- Spaces a thin wheel from an axle bearing, holds it square and limits the axle's end play.
- Measured along the shaft from the robot's centre plane, the bearing's outer face is at 2.075 mm and the wheel's inner face at 3.45 mm.
- The end play wanted is 0.025 mm at this side.
- Shaft: plastic tube, 2.0 mm outside with a 0.05 mm wall. A mandrel can support it during assembly.
- Bearing: 0.05 mm foil with a 2.05 mm bore. The hub turns against it in steps, at up to 270°/s on average and about twice that within a step.
- On one side of the robot, three fixed rods stick out past the bearing to 2.4 mm. Their inner sides lie 1.45 mm from the shaft's axis.
- No glue may be used near the bearing. The wheel may be glued to the hub's far end.
- Dry; 20 a year.

With no glue allowed at the bearing, the hub holds by a press fit. It is a length of PET tube with a 1.98 mm bore, 0.02 mm under the shaft, pushed on while a mandrel supports the thin shaft.

Its length follows from the space: 3.45 − 2.075 − 0.025 = 1.35 mm. A feeler at the bearing sets the play. The long grip on the shaft keeps the end face true, and the wheel is glued flat against it.

The outside is 2.3 mm. That gives 0.125 mm of bearing face beyond the 2.05 mm bore, so the hub can't slip into it, and still passes 0.30 mm inside the fixed rods. A plain tube needs only two square cuts.

The model, in OpenSCAD:

```openscad
// Rear hub. The shaft's axis is Z, and z = 0 is the middle of the hub's length, not the robot's centre plane.

$fn = 96;

FOIL = 0.05;  // aluminium: chassis, lever and wheels
PRESS = 0.02;  // collars and hubs are pushed on dry, so that no glue comes near a bearing
TRACK = 7.0;
SUPPORT_Y = 2.05;  // the rear axle's two bearings, on either side
SHAFT_D = 2.0;
END_PLAY = 0.05;  // of the axle between its hubs and of the lever between its collars, set on a feeler
REAR_HUB_D = 2.3;
REAR_HUB_LENGTH = (TRACK - END_PLAY - FOIL) / 2 - FOIL - SUPPORT_Y;  // from the bearing to the wheel, which it squares
d = REAR_HUB_D;
bore = SHAFT_D - PRESS;
length = REAR_HUB_LENGTH;

linear_extrude(height = length, center = true)
    difference() {
        circle(d = d);
        circle(d = bore);
    }
```
